This is the main outer body of a ball-shaped dashboard robot, 54 mm across. Datum: the ball's centre, Z forward out of the face, Y up the face.

- **Face unit, from the front:** its outer edge is 44.2 mm across, from z 15.1 to 15.5. It centres by a lip of 42.6 mm that ends at z 13.2, and carries a round key, 2.8 mm across, centred at y 20.4. Nothing behind the lip is wider.
- **Back cover:** continues the sphere from z -8.2 rearward and enters the body by a 49.1 mm spigot, 2 mm long. It also forms the foot: a tongue under the ball, half an ellipse 24.5 mm wide, whose tip at z 3.3 is cut flat at z 2.8.
- **Load:** face and cover are pulled toward each other through this part, with 200 N in a 1 m fall.
- **Environment:** car interior, 60 °C air plus sun.
- **Looks:** matte, with no joint or mark on the outline seen from the front, except at the foot.
- **Number:** 20,000 a year.

The difficulty is a wide cavity behind a narrow mouth. I leave the whole rear open, so that a plain core can leave that way. The bore is 49.2 mm at the rear and tapers slightly forward. It then closes at 30 degrees to the axis, to a 42.8 mm mouth that clears the lip by 0.1 mm a side.

The part is injection moulded in PC-ABS, which stays stiff in a hot car. Outside, the mould parts at the equator; the witness line is polished off and covered by matte paint.

The front edge is a cone falling inward at 30 degrees, so the pull centres the face unit. A round 3 mm notch at the top takes the key. The wall is 1.1 mm at the rear edge and about 2.5 mm at the equator.

The notch for the foot clears the tongue by 0.1 mm at the sides and 0.6 mm at the tip. Just ahead of it a small flat at y -26.6 takes the gate, hidden under the ball.

CAD program (CadQuery, mm):

```python
"""Rear shell. The ball from the bezel's seam to behind its equator. Its core leaves to the rear."""

from math import cos, radians, sin, sqrt, tan
import cadquery as cq

BALL_D = 54
WALL = 1.5
TILT = 20  # the face looks up at the driver
RIM_D = 44.6  # the shell's edge of the seam
FOOT_DROP = 24  # centre to the flat underneath
GATE_Y = -26.6
BORE_D = 49.2  # the shell's bore, in which the cover's lip is cemented
DRAFT = 1
MOUTH_D = 42.8
SEAT_ANGLE = 30
LAND_Z, LAND_SLOPE = 12, 30  # the mouth is straight down to here, and then opens into the ball
KEY_D, KEY_Y = 3, 20.4  # notch at the top of the mouth


def other_leg(hypotenuse, leg):
    return sqrt(hypotenuse**2 - leg**2)


def lean(height, angle=DRAFT):
    return height * tan(radians(angle))


BALL_R = BALL_D / 2
RIM_R = RIM_D / 2
MOUTH_R = MOUTH_D / 2
RIM_Z = other_leg(BALL_R, RIM_R)
FOOT_R, BORE_R = other_leg(BALL_R, FOOT_DROP), BORE_D / 2
COVER_Z = -FOOT_DROP * sin(radians(TILT))  # the cover's seam lies behind the equator, level with the middle of the foot
NOTCH_Z = COVER_Z + FOOT_R * cos(radians(TILT))


def seat_z(r):
    """Height of the cone on which the bezel sits."""
    return RIM_Z - lean(RIM_R - r, SEAT_ANGLE)


def foot_outline():
    """The foot's rim, drawn out along Y. The whole foot belongs to the cover, as a tongue that lies in a notch of the shell."""
    return (
        cq.Workplane("XZ", origin=(0, -BALL_R / 2, COVER_Z))
        .ellipse(FOOT_R, NOTCH_Z - COVER_Z)
        .extrude(2 * BALL_R)
    )


bore_r = BORE_R - lean(LAND_Z - COVER_Z, DRAFT / 2)
shoulder_z = LAND_Z - (bore_r - MOUTH_R) / tan(radians(LAND_SLOPE))
shell = (
    cq.Workplane("XZ")
    .moveTo(other_leg(BALL_R, COVER_Z), COVER_Z)
    .threePointArc((BALL_R, 0), (RIM_R, RIM_Z))
    .lineTo(MOUTH_R, seat_z(MOUTH_R))
    .lineTo(MOUTH_R, LAND_Z)
    .lineTo(bore_r, shoulder_z)
    .lineTo(BORE_R, COVER_Z)
    .close()
    .revolve(360, (0, 0, 0), (0, 1, 0))
    .edges(cq.selectors.BoxSelector((-1, -1, 0), (1, 1, LAND_Z - 1)))
    .fillet(5 * WALL)
)
gate_flat = cq.Workplane("XZ", origin=(0, GATE_Y, 0)).rect(BALL_D, BALL_D).extrude(BALL_R)
key = cq.Workplane("XY", origin=(0, KEY_Y, LAND_Z + 1)).circle(KEY_D / 2).extrude(3)

result = shell.cut(foot_outline()).cut(gate_flat).cut(key)
```
